Two upright lugs hold the pivot of a robot's wheel arm. They pass through a bulkhead that is slotted between them so the arm can be lowered in. This piece joins the lugs at their feet.
- Lugs: 85.2 mm apart, 12 mm thick, standing on the floor plate. They must be held at that distance while they are welded.
- Along the lugs, measured from the pivot axis: the bulkhead's face is 32 mm ahead, the lugs end 40 mm behind.
- The arm's underside comes down to 17 mm above the floor plate.
- Load: a wheel striking a kerb sends up to 7.6 kN sideways from one lug to the other.
- Everything round it is weldable structural steel.
- 300 a year.

A flat block does both jobs, as spacer and as strut. It is laser-cut from 12 mm S355, 85.2 mm wide to fill the gap between the lugs, and 72 mm long, from the bulkhead's face to the lugs' ends. It can therefore be welded to both lugs, the bulkhead and the floor.

Under the full kerb blow the section of 72 x 12 mm sees 7,600 / 864 = 9 MPa, so strength doesn't set the thickness. Twelve millimetres matches the lugs, for equal welds, and leaves about 5 mm below the arm at its lowest.

CAD program (build123d, mm):

```python
"""Lug tie. Lies on the floor between a pair of lugs: it spaces them for welding, and takes a kerb's blow across the bulkhead's slot.
x = 0 is the wheel's axle, 320 mm ahead of the pivot axis; z = 0 is the top of the floor plate."""

from build123d import *

BULKHEAD_X = 276
BULKHEAD_T = 12
PIVOT_X = -320
PIVOT_BUSH = (32, 22, 40, 3)
SLEEVE_L = 76
LUG_T = 12
LUG_HEEL = PIVOT_X - 40
SHIM = (35, 1.5)
END_PLAY = 0.1
LUG_Y = SLEEVE_L / 2 + PIVOT_BUSH[3] + END_PLAY + SHIM[1]


def slab(width, height, radius, at=(0, 0), plane=Plane.XY):
    with BuildSketch(plane) as sketch:
        with Locations(at):
            RectangleRounded(width, height, radius)
    return sketch.sketch


def span(x0, x1, y0, y1, radius, plane=Plane.XY):
    return slab(abs(x1 - x0), abs(y1 - y0), radius, ((x0 + x1) / 2, (y0 + y1) / 2), plane)


with BuildPart() as part:
    extrude(span(LUG_HEEL, -BULKHEAD_X - BULKHEAD_T, -LUG_Y, LUG_Y, 2), LUG_T)

result = part.part
```
